A roll of labels, 15 to 31 mm wide, up to 200 mm across and about 1 kg, slides onto this hub by its 76.2 mm core and turns with it. Distances are from the mounting plate. The hub runs on a 10 mm axle in two 10 x 19 x 5 mm bearings, at 5 to 10 and 27 to 32 mm; a spring and its 18 mm cap enter from the front and push the front bearing's inner ring back with 16 N. That force presses the hub on a fixed felt ring, 40 by 70 mm and 2 thick, for a steady drag of about 0.13 N m. The roll's outer side is always at 42 mm, and two M6 x 14 ball plungers must grip any core. A front disc is held by three M4 screws on a 50 mm circle. Quantity: 300 a year.

Drag comes from the hub's rear face sliding on felt: 16 N × 0.3 × 27.5 mm = 0.13 N m, taking friction at 0.3. Acetal gives that face a smooth surface without a coating, and it turns easily from bar. At this volume a mould wouldn't pay.

The outside is 76 mm, 0.2 under the core. The rear face stands at 1.8 mm, so it squeezes the 2 mm felt slightly, and the front is at 45 mm, just past the roll.

Bearing seats of 18.99 mm are bored from both ends to shoulders at 10 and 27 mm. The front bearing's shoulder passes the spring's push on to the hub. The front bore stays open at 19 mm for the spring and its cap.

The plungers sit at 37 mm, inside even the narrowest roll, and 120° apart, so the core settles against the hub's opposite side. The M4 threads lie 60° from them, so the holes don't meet.

The part in build123d (millimetres):

```python
"""Reel hub. The roll's core slides on over two sprung balls, which grip it with about 12 N each. Its rear face runs on the felt."""

import math
from build123d import *

CORE_D = 76
HUB_Z = (1.8, 45)
REEL_BEARING = (10, 19, 5)
REEL_SEATS = (10, 27)
PLUNGER_L = 14
PLUNGER_Z = 37
PLUNGER_WAYS = (60, 180)
FACE_PCD = 50
PITCH = {1.6: 0.35, 2: 0.4, 2.5: 0.45, 3: 0.5, 4: 0.7, 5: 0.8, 6: 1, 8: 1.25}
CORE = {1.6: 1.25, 2: 1.6, 2.5: 2.05, 3: 2.5, 4: 3.3, 5: 4.2, 6: 5, 8: 6.8}
POINT = math.tan(math.radians(20))  # of a 140 degree drill
TIGHT = 0.01
Z = Vector(0, 0, 1)


def polar(r, angle):
    return r * math.cos(math.radians(angle)), r * math.sin(math.radians(angle))


def circle_of(pcd, count, start=0):
    return [polar(pcd / 2, start + 360 * k / count) for k in range(count)]


def bend(before, p, after, radius):
    """Start, middle and end of the arc that rounds the corner p."""
    a, b = (before - p).normalized(), (after - p).normalized()
    half = math.radians(a.get_angle(b)) / 2
    return (p + a * radius / math.tan(half), p + (a + b).normalized() * (radius / math.sin(half) - radius), p + b * radius / math.tan(half)) if radius else (p,)


def linked(bends):
    """The arcs of these corners and the lines between them."""
    edges = []
    for last, this in zip(bends, bends[1:]):
        if (last[-1] - this[0]).length > 1e-6:
            edges.append(Edge.make_line(last[-1], this[0]))
        if len(this) == 3:
            edges.append(Edge.make_three_point_arc(*this))
    return Wire(edges)


def outline(*corners):
    """A closed sketch through (x, y), or (x, y, radius) where the corner is rounded."""
    points = [Vector(c[0], c[1]) for c in corners]
    bends = [bend(points[k - 1], points[k], points[(k + 1) % len(points)], c[2] if len(c) > 2 else 0) for k, c in enumerate(corners)]
    return Face(linked(bends[-1:] + bends))


def turn(*profile, mode=Mode.ADD):
    """Revolves (radius, z) corners about z."""
    revolve(outline(*profile).moved(Plane.XZ.location), Axis.Z, mode=mode)


def facing(point, way, x=None):
    """A place whose z points that way."""
    return Plane(point, x_dir=x, z_dir=way).location


def level(points, z):
    return [(*p, z) for p in points]


def sink(points, way, profile):
    """Cuts a round hole of this (radius, depth) profile into the face that looks that way."""
    tool = Solid.revolve(outline((0, 0), *[(r, -deep) for r, deep in profile], (0, -profile[-1][1]) if profile[-1][0] else (0, -profile[-1][1] / 2)).moved(Plane.XZ.location), 360, Axis.Z)
    add([tool.moved(facing(p, way)) for p in points], mode=Mode.SUBTRACT)


def tapped(points, way, size, depth):
    """Blind threads, with the core hole three pitches deeper."""
    core, deep = CORE[size] / 2, depth + 3 * PITCH[size]
    sink(points, way, [(size / 2, 0), (size / 2, depth), (core, depth), (core, deep), (0, deep + core * POINT)])


r, (low, high), seat, (rear, front) = CORE_D / 2, HUB_Z, (REEL_BEARING[1] - TIGHT) / 2, REEL_SEATS
with BuildPart() as hub:
    turn((seat + 0.5, low), (r - 0.5, low), (r, low + 0.5), (r, high - 1), (r - 1, high), (seat + 0.5, high), (seat, high - 0.5), (seat, front), (8, front), (8, rear), (seat, rear),
         (seat, low + 0.5))
    tapped(level(circle_of(FACE_PCD, 3), high), Z, 4, 11)
    for a in PLUNGER_WAYS:
        tapped([(*polar(r, a), PLUNGER_Z)], Vector(*polar(1, a)), 6, PLUNGER_L + 1)

result = hub.part
```
